A square plate holder lies on a deck and must be pushed into place by one corner; this is the piece that pushes.

Datum: the holder's corner, taken as sharp, on the deck's face; x outward along the diagonal.
- Holder: 6 mm thick, corner rounded to R10.
- A guide bolted to the deck covers it from x = 23 mm. Its channel is 12.3 mm wide and 10.3 mm high.
- From x = 39 to 52 mm the channel is 23 mm wide.
- A coil spring of 9 mm outside diameter bears on the piece at x = 46 mm, with 8 N at rest and 12 N pulled back.
- A finger pulls it back 6 mm by an M4 thumb screw, standing upright at x = 10 mm.
- It must not come out when the holder is away.
- It slides dry, and is wiped down; 20 a year.

It rubs on the deck and in the guide without grease, and presses on a part that is lifted out daily. Acetal does both and holds an M4 thread well enough for a finger's pull. I mill it from sheet and face it to 10 mm, because the 0.3 mm of play under the guide should not depend on the sheet's tolerance.

The front is a right angle with legs 30 mm long and 10 mm wide. They bear on the holder's two straight sides, past its R10 corner, so the 8 N splits into 5.7 N against each side. A 12 mm stem runs back in the channel with 0.3 mm of play.

The stem ends in a cross head, 22 mm wide, from x = 40 to 46 mm. Pulled back 6 mm, it meets the end of the wide room. With the holder gone it moves 1 mm inward and is caught there. All corners are R2.2, so one cutter makes the outline.

The model, in CadQuery:

```python
"""Clamp jaw. An angle that takes the holder's corner, on a stem with a cross head; x runs out along the diagonal."""

import cadquery as cq

JAW_T, JAW_LEG, JAW_LEG_W, JAW_STEM_W, JAW_HEAD_W = 10, 30, 10, 12, 20
JAW_HEAD = (40, 46)
JAW_KNOB_AT = 10
CLAMP_R = 2.2


angle = (
    cq.Workplane("XY")
    .polyline([(0, 0), (-JAW_LEG, 0), (-JAW_LEG, JAW_LEG_W), (JAW_LEG_W, JAW_LEG_W), (JAW_LEG_W, -JAW_LEG), (0, -JAW_LEG)])
    .close()
    .extrude(JAW_T)
    .rotate((0, 0, 0), (0, 0, 1), -45)
)
stem = (
    cq.Workplane("XY", origin=(JAW_KNOB_AT / 2, 0, 0))
    .box(JAW_HEAD[1] - JAW_KNOB_AT / 2, JAW_STEM_W, JAW_T, centered=(False, True, False))
)
head = (
    cq.Workplane("XY", origin=(sum(JAW_HEAD) / 2, 0, 0))
    .box(JAW_HEAD[1] - JAW_HEAD[0], JAW_HEAD_W + 2, JAW_T, centered=(True, True, False))
)

result = (
    angle.union(stem)
    .union(head)
    .edges("|Z")
    .fillet(CLAMP_R)
    .faces(">Z")
    .workplane(origin=(JAW_KNOB_AT, 0, JAW_T))
    .hole(4)
)
```
